- The weighing pan of an analytical balance: it carries flasks, boats and papers, and lifts out for cleaning.
- Datum: top face of the stainless hub below it, on the hub's axis. The hub's flange is 28 mm across, and pan and hub become one piece.
- Around it: a fixed ring with a bore of 84.6 mm and its top 1.9 mm below the datum. The pan must stay at least 1 mm clear, yet leave no level path for air beneath it.
- Below it: a floor 10.4 mm under the datum.
- It needs a flat seat for 60 mm flask bases.
- Normal load 2.2 N. A 40 N push in the middle goes through the hub to a stop. At the rim the support tips before the pan carries 5 N.
- Mass at most 35 g, since the weighing cell carries it.
- It must lead off static and stand water, detergent and ethanol.
- Quantity: 3,000 a year.

Static rules out glass, plastic and paint, and wet wiping rules out bare mild steel. Stainless 304 meets both needs and welds to the hub.

I press the pan from 0.6 mm sheet in one stroke, then trim it. It weighs about 27 g. Before the support tips, at most 5 N at the rim acts 26 mm outside the hub's flange, across a 75 mm wide section: 5 x 26 / (75 x 0.6² / 6) = 29 MPa.

The diameter is 80 mm, which leaves 2.3 mm of air to the ring. The middle is flat over 67 mm and lies 1 mm below the rim, so small spills stay on the pan. A 15° slope joins the two.

The rim turns down in a 2.2 mm outside radius, gentle enough for one draw. Its skirt ends 0.5 mm below the ring's top and so blocks the level air path. The pan is polished after welding.

The part in OpenSCAD (millimetres):

```openscad
// Pan.

$fn = 240;

PAN_D = 80;
PAN_T = 0.6;
ARC_STEPS = 24;

function polar(r, angle, about = [0, 0]) = about + r * [cos(angle), sin(angle)];

function reversed(points) = [for (k = [len(points) - 1 : -1 : 0]) points[k]];

// Half section of the pan's upper face, or at t its lower face; the rim's top is at 0.
function pan_profile(t = 0) =
    let (
        r = PAN_D / 2, rim = 2.2, well = 1, slope = 15,
        centre = [r - rim, -rim],
        shift = t * tan(slope / 2),
        p = polar(rim, 90 + slope, centre)
    )
    [
        [0, -well - t],
        [p[0] - (p[1] + well) / tan(slope) + shift, -well - t],
        for (k = [0 : ARC_STEPS]) polar(rim - t, (90 + slope) * (1 - k / ARC_STEPS), centre),
        [r - t, -4]
    ];

rotate_extrude()
    polygon(concat(pan_profile(), reversed(pan_profile(PAN_T))));
```
